The neck of a guide robot is a square mast inside two thin covers. Near the top, this part has to hold both covers in place on the mast.

Datum: the mast's axis, in a plane square to it.

- Mast: 40 × 40 mm tube. An M5 screw comes forward through its front wall, on the centreline, driven from behind through the tube.
- Front cover: formed ABS, to which the part is joined permanently. Its inside is a rounded nose, about 166 mm wide at the axis and 87 mm deep ahead of it.
- Back cover: its inner face is flat and lies 31.5 mm behind the axis. It comes off with two M4 screws, 27 mm to each side.
- Someone may push the back cover with 60 N.
- Cables and tools need the space in front of the mast.
- Five a year.

The part has to follow a free-form cover, fork round a tube and take threads from behind. At five a year that is a nylon powder print, 12 mm thick throughout.

In front it is an open frame. A band about 7 mm wide follows the cover's inside with 0.15 mm for glue, and a crossbar closes it. On the centreline a web 12 mm wide runs 46 mm from the block at the mast to the band at the nose; cables and tools have the opening on each side of it. At the mast a block 14 mm thick holds an M5 insert, and the single screw pulls it against the tube's front wall.

Two prongs reach back past the mast with 0.3 mm of play a side, which keeps the rib from turning on its one screw. They end at the back cover's inner face, each with an M4 insert. A sideways push of 60 N on one prong, 33.5 mm long and 13.7 mm wide, bends it with about 5 MPa.

The model, in FreeCAD:

```python
"""Upper rib. X runs up the mast's axis, Y to the right and Z forward; the rib's middle plane is at X = 400."""

import math
import FreeCAD as App
import Part
from FreeCAD import Vector

SIDES = (1, -1)  # right, left
SEAM = 2
BOND = 0.15  # glue line
DECK_Z = 340
LEAN = 19
NECK_X = 224
NECK_T = 2.8
PRINT_T = 2.5
NECK_FRONT = [(340, 149, 341, 31, 0.67), (365, 149, 342, 30, 0.67), (395, 147, 341, 26, 0.68), (440, 140, 333, 22, 0.7), (490, 131, 315, 18, 0.74), (580, 113, 270, 12, 0.85), (680, 93, 216, 6, 0.95), (790, 72, 155, 1, 1.0)]
BACK_DEPTH = 34
RIBS, RIB_T, RIB_BAND, RIB_SCREW_Y = (110, 400), 12, 7, 27  # along the neck
MAST_W = 40
SIN, COS = math.sin(math.radians(LEAN)), math.cos(math.radians(LEAN))
NECK_PLANE = App.Placement(Vector(NECK_X, 0, DECK_Z), App.Rotation(Vector(-SIN, 0, COS), Vector(0, -1, 0), Vector(COS, 0, SIN), "ZXY"))  # the seam: X up the neck, Z forward


def seam_x(z):
    return NECK_X - (z - DECK_Z) * SIN / COS


def row_at(rows, z):
    """The row at any height, on curves that pass through the given rows and never overshoot them."""
    rates = [[(v - u) / (b[0] - a[0]) for u, v in zip(a, b)] for a, b in zip(rows, rows[1:])]
    slopes = [rates[0], *([2 * p * q / (p + q) if p * q > 0 else 0 for p, q in zip(a, b)] for a, b in zip(rates, rates[1:])), rates[-1]]
    if not rows[0][0] < z < rows[-1][0]:
        k = 0 if z <= rows[0][0] else -1
        return [u + m * (z - rows[k][0]) for u, m in zip(rows[k], slopes[k])]
    k = max(i for i, r in enumerate(rows) if r[0] < z)
    h = rows[k + 1][0] - rows[k][0]
    t = (z - rows[k][0]) / h
    return [(1 + 2 * t) * (1 - t) ** 2 * a + t * (1 - t) ** 2 * h * p + t * t * (3 - 2 * t) * b + t * t * (t - 1) * h * q for a, b, p, q in zip(rows[k], rows[k + 1], slopes[k], slopes[k + 1])]


def front_point(z, t, inset):
    """A point of the neck's front, or of a skin so far inside it; t runs from the nose (0) to the left seam (1) and on."""
    def outer(z, t):
        _, w, nose, flank, full = row_at(NECK_FRONT, z)
        a, b = Vector(nose, 0, z), Vector(seam_x(z), w, z)
        apex = Vector(nose, w - (nose - b.x) * math.tan(math.radians(flank)), z)
        if t > 1:
            return b + (b - apex) * (3 * full * (t - 1))
        return a * (1 - t) ** 3 + (a + (apex - a) * full) * (3 * t * (1 - t) ** 2) + (b + (apex - b) * full) * (3 * t * t * (1 - t)) + b * t ** 3
    if not inset:
        return outer(z, t)
    normal = (outer(z, t + 0.001) - outer(z, t - 0.001)).cross(outer(z + 0.5, t) - outer(z - 0.5, t)).normalize()
    flat = Vector(normal.x, normal.y * (t > 0), 0)
    return outer(z, t) - flat * (inset / flat.Length ** 2)


def front_body(inset, z0, z1, count):
    sections = []
    for k in range(count):
        z = z0 + (z1 - z0) * k / (count - 1)
        half = [front_point(z, i / 10, inset) for i in range(12)]
        points = [Vector(p.x, -p.y, z) for p in half[:0:-1]] + half
        curve = Part.BSplineCurve()
        curve.interpolate(Points=points, Parameters=[float(i) for i in range(len(points))])
        sections.append(Part.Wire([curve.toShape(), Part.makeLine(points[-1], points[0])]))
    return Part.makeLoft(sections, True, False, False, 8)


u = RIBS[1]

z = DECK_Z + u * COS
low, high, fork = z - 15, z + 65, RIB_SCREW_Y + RIB_T / 2 + 1
to_neck = NECK_PLANE.inverse().toMatrix()

part = front_body(NECK_T + BOND, low, high, 5).transformed(to_neck)
part = part.common(Part.makeBox(RIB_T, 400, 400, Vector(u - RIB_T / 2, -200, SEAM)))

pocket = front_body(NECK_T + RIB_BAND, low, high, 5).transformed(to_neck)
pocket = pocket.common(Part.makeBox(200, 400, 400, Vector(u - 100, -200, SEAM + RIB_BAND)))
pocket = pocket.cut(Part.makeBox(400, RIB_T, 800, Vector(u - 200, -RIB_T / 2, -200)))
part = part.cut(pocket)

back = PRINT_T - BACK_DEPTH
part = part.fuse(Part.makeBox(RIB_T, 2 * fork, MAST_W / 2 + 14 - back, Vector(u - RIB_T / 2, -fork, back))).removeSplitter()
part = part.cut(Part.makeBox(2 * RIB_T, MAST_W + 0.6, 80, Vector(u - RIB_T, -(MAST_W + 0.6) / 2, MAST_W / 2 - 80)))
part = part.cut(Part.makeCylinder(3, 12, Vector(u, 0, MAST_W / 2)))
for side in SIDES:
    part = part.cut(Part.makeCylinder(2.5, 10, Vector(u, side * RIB_SCREW_Y, back)))

result = part.removeSplitter()
Part.show(result)
```
